The two fixed uprights of a forklift mast are tied together near the top by a braced frame. This part is the frame's horizontal member, one above and one below a flat cross-shaped plate.

- It spans the 546 mm between two upright side plates, each 12 mm thick and 58 mm deep from front to rear. Their front edges are the datum.
- The cross plate is 10 mm thick, lies from 5 to 15 mm behind the datum, and is joined to this part along its edge.
- Parts of the rising inner mast pass 32 mm behind the datum. Keep well clear, as the mast sways.
- Side load: 600 N at the mast's head, from 1,500 kg on a 4 % slope.
- All neighbours are weldable steel, painted after assembly.
- 400 a year.

Between two plates, with a third along its edge, a plain bar is enough. I saw 30 x 20 mm S235 flat bar to 546 mm and weld it at both ends.

It lies with its 20 mm from front to rear, flush with the side plates' front edges. The 10 mm cross plate then meets the middle of the bar's edge, with 5 mm left on each side for a fillet weld. Behind the bar 12 mm stay free for the inner mast. A 30 mm deep bar would almost touch it, so the larger dimension stands upright.

The load is small: 600 N along a section of 600 mm² is 1 MPa. What matters is that the bars, side plates and cross plate form a stiff frame. There are no holes and no bends, and both bars are the same.

The model, in build123d:

```python
"""Brace bar. The origin is its middle: x runs to the rear, y up and z along the bar. The side plates' front edges, the datum, lie at x = -10."""

from build123d import *

BRACE_X = 273
BRACE_BAR = 30
BRACE_DEEP = 20


def outline(points, plane=Plane.XY):
    """A face through (x, y) or (x, y, corner radius); [(x, y)] between two corners is the middle of an arc."""
    edges = []
    for k, p in enumerate(points):
        if not isinstance(p, list):
            q, r = points[(k + 1) % len(points)], points[(k + 2) % len(points)]
            edges.append(Edge.make_three_point_arc(p[:2], q[0], r[:2]) if isinstance(q, list) else Edge.make_line(p[:2], q[:2]))
    face = Face(Wire(edges))
    for x, y, radius in (p for p in points if len(p) == 3):
        face = face.fillet_2d(radius, [face.vertices().sort_by_distance((x, y, 0))[0]])
    return plane * (face if face.normal_at().Z > 0 else -face)


def oblong(x0, x1, y0, y1, r=0, plane=Plane.XY):
    return outline([(x, y, r) if r else (x, y) for x, y in [(x0, y0), (x1, y0), (x1, y1), (x0, y1)]], plane)


def block(x0, x1, y0, y1, z0, z1, r=0, mode=Mode.ADD):
    extrude(oblong(x0, x1, y0, y1, r, Plane.XY.offset(z0)), z1 - z0, mode=mode)


w = BRACE_DEEP
h = BRACE_BAR
length = 2 * BRACE_X

with BuildPart() as part:
    block(-w / 2, w / 2, -h / 2, h / 2, -length / 2, length / 2)

result = part.part
```
